Please design the foot under each leg of our robot's pedestal. The leg is a 120 mm square steel tube standing upright on the middle of the foot. Two steel ribs, 20 mm thick, run out 110 mm from two neighbouring faces of the leg, along its centre lines, and also stand on the foot. Underneath is plain concrete, C20/25, and the installers use M20 chemical anchors, which they drill through the foot once the pedestal is in place. When the arm brakes hard, a leg pulls up with 18 kN or pushes down with 28 kN. The foot may fill a 500 mm square centred on the leg. The hall is dry. We need 1,200 a year.

The foot spreads a leg's load on the concrete and holds it down against 18 kN. A flat plate does this, laser-cut from S235, which welds readily to the leg and its ribs.

I use four anchors on a 250 mm square, so each pulls 4.5 kN. That puts each hole's axis 65 mm outside the tube's faces, which leaves room for the drill and the nut, and keeps the holes clear of the ribs on the centre lines. The holes are 24 mm, which passes a 22 mm drill for the M20 anchors.

At 360 mm square the plate has 55 mm from each hole's axis to the edge. On a side without a rib, two anchors bend it at the tube's face with 9 kN × 65 mm = 585 Nm. Over 360 × 20 mm that is 24 MPa. The thickness mainly keeps the foot flat under the welds. The corners have a 4 mm radius.

The model, in build123d:

```python
"""Foot plate."""

from build123d import *

FOOT, FOOT_T, ANCHOR_PITCH, ANCHOR_D = 360, 20, 250, 24


def corners(w, h):
    return ((w / 2, h / 2), (-w / 2, h / 2), (-w / 2, -h / 2), (w / 2, -h / 2))


def rounded(points, radius=0):
    """A polygon with round corners; a point's third number is its own radius."""
    with BuildSketch() as outline:
        with BuildLine():
            Polyline(*[p[:2] for p in points], close=True)
        make_face()
        for p in points:
            if r := p[2] if len(p) > 2 else radius:
                fillet(outline.vertices().sort_by_distance((*p[:2], 0))[0], r)
    return outline.sketch


def oblong(x0, x1, y0, y1, radius):
    return rounded([(x0, y0), (x1, y0), (x1, y1), (x0, y1)], radius)


def machine(cuts):
    """Takes the cuts out of the part that is being built."""
    add([solid for cut in cuts for solid in cut.solids()], mode=Mode.SUBTRACT)


def pierced(outline, *holes):
    """An outline with round holes of (spots, diameter)."""
    with BuildSketch() as blank:
        add(outline)
        for spots, d in holes:
            with Locations(*spots):
                Circle(d / 2, mode=Mode.SUBTRACT)
    return blank.sketch


def square(w, h, radius):
    return oblong(-w / 2, w / 2, -h / 2, h / 2, radius)


def foot_outline():
    return pierced(square(FOOT, FOOT, 4), (corners(ANCHOR_PITCH, ANCHOR_PITCH), ANCHOR_D))


outline = foot_outline()
thickness = FOOT_T
cuts = ()
plane = Plane.XY

with BuildPart() as part:
    extrude(plane * outline, thickness, dir=plane.z_dir)
    if cuts:
        machine(cuts)

result = part.part
```
